On each side of a tracked robot, a 7 kN actuator slides the wheel beam along the hull, and this piece ties the actuator's front pin to the beam. The beam is aluminium, 30 mm thick and 90 mm high; the pin's axis lies 23 mm above its top edge, and the actuator works in the beam's middle plane, so the piece has to stand on the beam's inner face and hold a 20 mm pin that reaches out over the beam. The thrust acts both ways, nearly parallel to the beam. With the actuator closed, its 46 mm tube ends 40 mm behind the pin, and at the other end of the stroke the track's lugs pass 18.5 mm from the pin's axis; 50 pieces are needed a year, for use in mud.

A flat plate does this job, so I laser-cut its outline from 12 mm 42CrMo4. The holes are drilled, because the laser would leave their walls too hard to ream; those for the pin and the dowels are then reamed. The eye has a 17 mm radius round the pin, which just stays inside the path of the track's lugs.

At the beam's top edge the plate is 44 mm wide. Bending there is 7 kN x 23 mm = 161 N m, or about 42 MPa. The pin's overhang also twists the plate, which is why I use alloy steel. The back edge drops steeply to a low foot, so the closed actuator's tube passes over it.

Screws in clearance holes would slip under a reversing thrust. Two 10 mm dowels, 100 mm apart and 35 mm below the pin, take it instead. Each carries 3.5 kN along the beam and 7 x 35 / 100 = 2.45 kN across it, together 4.3 kN, or 36 MPa on the plate. Their holes are reamed together with the beam's. Three M8 screws between them clamp the plate to the beam.

CAD program (build123d, mm):

```python
"""Shift lug. Two dowels take the actuator's thrust and its moment into the beam; the screws only hold the lug on. Its steep back clears the closed actuator's tube.
It is drawn in its place on the robot: x runs to the rear from the beam's middle and y up from the ground, so the beam's top edge lies at y = 135."""

import math
from build123d import *

Z = Vector(0, 0, 1)
CLEAR = {3: 3.4, 4: 4.5, 5: 5.5, 6: 6.6, 8: 9, 10: 11, 12: 13.5}
SHIFT_FRONT = (-438, 158)
SHIFT_LUG_T, SHIFT_LUG_BORE, SHIFT_LUG_Y, LUG_DOWEL = 12, 20, 123, (10, 30)
SHIFT_LUG_DOWELS, SHIFT_LUG_BOLTS = [(x, SHIFT_LUG_Y) for x in (-436, -336)], [(x, SHIFT_LUG_Y) for x in (-414, -386, -358)]


def polar(radius, angle, centre=(0, 0)):
    return (centre[0] + radius * math.cos(math.radians(angle)), centre[1] + radius * math.sin(math.radians(angle)))


def heading(a, b):
    return math.degrees(math.atan2(b[1] - a[1], b[0] - a[0]))


def wraps(wheels):
    """Where a band round wheels (x, y, radius), listed anticlockwise, meets and leaves each, as angles."""
    leaves = [heading(a, b) - math.degrees(math.acos((a[2] - b[2]) / math.dist(a[:2], b[:2]))) for a, b in zip(wheels, wheels[1:] + wheels[:1])]
    return [(leaves[k - 1], leaves[k - 1] + (leaves[k] - leaves[k - 1]) % 360) for k in range(len(wheels))]


def band(wheels, grow=0, z=0):
    """Sketch of all that a band round the wheels encloses."""
    arcs = [[polar(w[2] + grow, angle, w) for angle in (a, (a + b) / 2, b)] for w, (a, b) in zip(wheels, wraps(wheels))]
    with BuildSketch(Plane.XY.offset(z)) as sketch:
        with BuildLine():
            for arc, following in zip(arcs, arcs[1:] + arcs[:1]):
                ThreePointArc(*arc)
                Line(arc[2], following[0])
        make_face()
    return sketch.sketch


def bosses(points, d, length, way=Z, mode=Mode.ADD):
    with Locations(*[Plane(p, z_dir=way).location for p in points]):
        Cylinder(d / 2, length, align=(Align.CENTER, Align.CENTER, Align.MIN), mode=mode)


def holes(points, d, depth=None, way=-Z):
    """Holes from their mouths along way; without a depth, right through."""
    if depth is None:
        points, depth = [Vector(p) - way * 1000 for p in points], 2000
    bosses(points, d, depth, way, Mode.SUBTRACT)


with BuildPart() as lug:
    extrude(band([(*p, 12) for p in SHIFT_LUG_DOWELS]), SHIFT_LUG_T / 2, both=True)
    extrude(band([(*SHIFT_LUG_DOWELS[0], 12), (*SHIFT_LUG_BOLTS[0], 12), (*SHIFT_FRONT, 17)]), SHIFT_LUG_T / 2, both=True)
    holes(SHIFT_LUG_DOWELS, LUG_DOWEL[0])
    holes(SHIFT_LUG_BOLTS, CLEAR[8])
    holes([SHIFT_FRONT], SHIFT_LUG_BORE)

result = lug.part
```
